A 15 mm wide toothed belt has to stay on a pulley 16.5 mm wide, and the pulley has no rims of its own. One of these parts goes on each side.
- Pulley: 23.1 mm over its teeth; the belt's back runs at 25.5 mm diameter.
- Shaft: 12.125 mm under one of the pair and 12.005 mm under the other. The same part must fit both places and slip on by hand.
- It is held endways between the pulley and a 14.5 mm diameter shoulder or spacer, which leaves 1 mm for it.
- It turns in a pocket of 28 mm diameter, 19.6 mm wide.
- Load: only the belt's light side thrust, at up to 800 rpm.
- 3,200 a year, for a dry workshop.

A thin ring with one sloped face is quickest made on the end of a bar, so it is turned from 6061-T6, drilled and parted off. The thrust is light and nothing is pressed on, so aluminium is enough.

The bore is 12.2 mm, which slips over the larger shaft seat as well as the smaller. The outside is 26 mm: the rim stands about 0.25 mm above the belt's back and still clears the pocket by 1 mm all round.

The face toward the pulley is flat up to the tooth tips, so it seats squared when clamped. From there it slopes away by 0.3 mm to the rim, so a belt that wanders meets a slope and not a sharp edge. The outer face is flat for the shoulder or spacer.

The model, in CadQuery:

```python
"""Pulley flange."""

import math
import cadquery as cq

BELT_PITCH = 3
BELT_LAND = 0.38
TEETH = 25
PITCH_R = TEETH * BELT_PITCH / (2 * math.pi)
PULLEY_R = PITCH_R - BELT_LAND
RIM_D, RIM_T, RIM_FLARE = 26, 1, 0.3  # pulley flange
PULLEY_BORE = 12.1
FLANGE_BORE = PULLEY_BORE + 0.1

result = (
    cq.Workplane("XZ")
    .polyline([
        (FLANGE_BORE / 2, RIM_T),
        (RIM_D / 2, RIM_T),
        (RIM_D / 2, RIM_FLARE),
        (PULLEY_R, 0),
        (FLANGE_BORE / 2, 0),
    ])
    .close()
    .revolve(360, (0, 0, 0), (0, 1, 0))
)
```
